- Carries the front idler of a toothed belt that moves a laser cutter's beam.
- Sits on the front end of a 20 mm wide slotted profile; M5 nuts fit its top slot and its inner side slot, 10 below the top.
- Datum: the profile's top and centreline, and the idler's axis.
- Idler: 18 across, inner race 8.7 wide, bore 3. Its axis is level, square to the profile, 19.7 above the top; its middle lies 1 mm outboard of the centreline.
- The belt leaves toward the rear, above and below the idler.
- The holder must slide along the profile to tension the belt, then lock.
- Pull: 26 N at rest, 62 N at the motor's full torque.
- The profile runs 22.5 mm forward of the axis; a rail begins 26.5 behind it.
- One per machine, 50 machines a year.

The belt pulls 62 N nearly 20 mm above the profile. One M5 would keep the foot from tipping: 10.5 ahead of the foot's rear edge, it takes 62 x 19.7 / 10.5 = 116 N. But only friction stops the holder from sliding back, and a second screw doubles that. So the holder grips two faces: a foot on top and a leg 10 thick down the inner side, each with an M5 screw into a slot. Loosen both and it slides. Its front edge is 18 ahead of the axis, which leaves 4.5 mm to slide forward.

The idler runs in a 10 mm wide fork, held at both ends of its axle. Small cones touch only the inner race and leave 0.2 mm of play in all. The axle is an M3 screw; its locknut slides into a pocket from behind and cannot turn. The outer cheek is 4 thick, the inner one 16 because it also stands on the leg.

PETG, printed on the inner side, has its layers along the belt's pull. With half the pull on the thin outer cheek, 31 x 14.7 N mm bends its root with about 2 MPa. The fork needs supports while printing.

CAD program (CadQuery, mm):

```python
"""Right idler holder. Stands on the Y profile's top, centred on it; the idler turns above the origin."""

import math
import cadquery as cq

CELL = 20
SIDE_TOP = 3 * CELL
CAR_TOP = 13
CLEAR = {3: 3.4, 4: 4.5, 5: 5.5}
CLOSE_M3 = 3.2
COUNTERBORES = {3: 7.5, 4: 7.6, 5: 9.2}  # that for M3 takes a washer
LOCKNUTS = {3: (5.5, 2.4, 4), 5: (8, 3.2, 5)}  # across flats, height of the hexagon, height
BELT_PITCH = 2
BELT_BACK = 0.376
TEETH = 20
PITCH_R = TEETH * BELT_PITCH / (2 * math.pi)
IDLER_RACE_W = 8.7
CAR_Z = SIDE_TOP + CAR_TOP
SHAFT_Z = CAR_Z + BELT_BACK + PITCH_R
Y_BELT_OUT = 1
DOME_R, DOME_Y, DOME_FOOT_REAR, DOME_LEAN = 13, -5, -1.5, 30
DOME_LEG_T, DOME_LEG_H, DOME_CHAMFER = 10, 17, 1.2
FORK_W, FORK_BOSS, FORK_PLAY = 10, 5.4, 0.2
DOME_GRIP, DOME_SIDE_SCREW, DOME_TOP_SCREW = 5, -10, -12
DOME_NUT_AT, NUT_PLAY = -6.6, 0.3


def block(xs, ys, zs):
    """A box between two faces on each axis."""
    size = (abs(b - a) for a, b in (xs, ys, zs))
    return cq.Workplane("XY").box(*size).translate((sum(xs) / 2, sum(ys) / 2, sum(zs) / 2))


def both(width, middle=0):
    return (middle - width / 2, middle + width / 2)


axle, out, inside, front = SHAFT_Z - SIDE_TOP, CELL / 2, -CELL / 2 - DOME_LEG_T, DOME_Y - DOME_R
lean = math.radians(DOME_LEAN)
holder = (
    cq.Workplane("YZ", origin=(inside, 0, 0))
    .moveTo(DOME_FOOT_REAR, 0)
    .lineTo(front, 0)
    .lineTo(front, axle)
    .threePointArc(
        (DOME_Y, axle + DOME_R),
        (DOME_Y + DOME_R * math.cos(lean), axle - DOME_R * math.sin(lean)),
    )
    .close()
    .extrude(out - inside)
    .faces(">X")
    .edges("not <Z")
    .chamfer(DOME_CHAMFER)
    .union(block((inside, -out), (front, DOME_FOOT_REAR), (-DOME_LEG_H, 0)))
    .cut(block(both(FORK_W, Y_BELT_OUT), both(4 * DOME_R), (DOME_GRIP, axle + DOME_R)))
)

rise = (FORK_W - IDLER_RACE_W - FORK_PLAY) / 2
for side in (1, -1):  # cones that bear on the idler's inner race
    cone = cq.Solid.makeCone(
        FORK_BOSS / 2 + rise,
        FORK_BOSS / 2,
        rise,
        cq.Vector(Y_BELT_OUT + side * FORK_W / 2, 0, axle),
        cq.Vector(-side, 0, 0),
    )
    holder = holder.union(cq.Workplane(obj=cone))

holder = holder.copyWorkplane(cq.Workplane("YZ", origin=(out, 0, axle))).hole(CLOSE_M3)

flats, _, high = (size + NUT_PLAY for size in LOCKNUTS[3])
nut = (  # the axle's locknut slides in from behind
    cq.Workplane("YZ", origin=(DOME_NUT_AT, 0, axle))
    .polygon(6, flats / math.cos(math.pi / 6))
    .extrude(-high)
    .union(block((DOME_NUT_AT - high, DOME_NUT_AT), (0, DOME_R), both(flats, axle)))
)

holder = (
    holder.cut(nut)
    .copyWorkplane(cq.Workplane("XY", origin=(0, DOME_TOP_SCREW, axle + DOME_R)))
    .cboreHole(CLEAR[5], COUNTERBORES[5], axle + DOME_R - DOME_GRIP)
    .copyWorkplane(cq.Workplane("ZY", origin=(inside, DOME_SIDE_SCREW, -CELL / 2)))
    .cboreHole(CLEAR[5], COUNTERBORES[5], DOME_LEG_T - DOME_GRIP)
)

result = holder
```
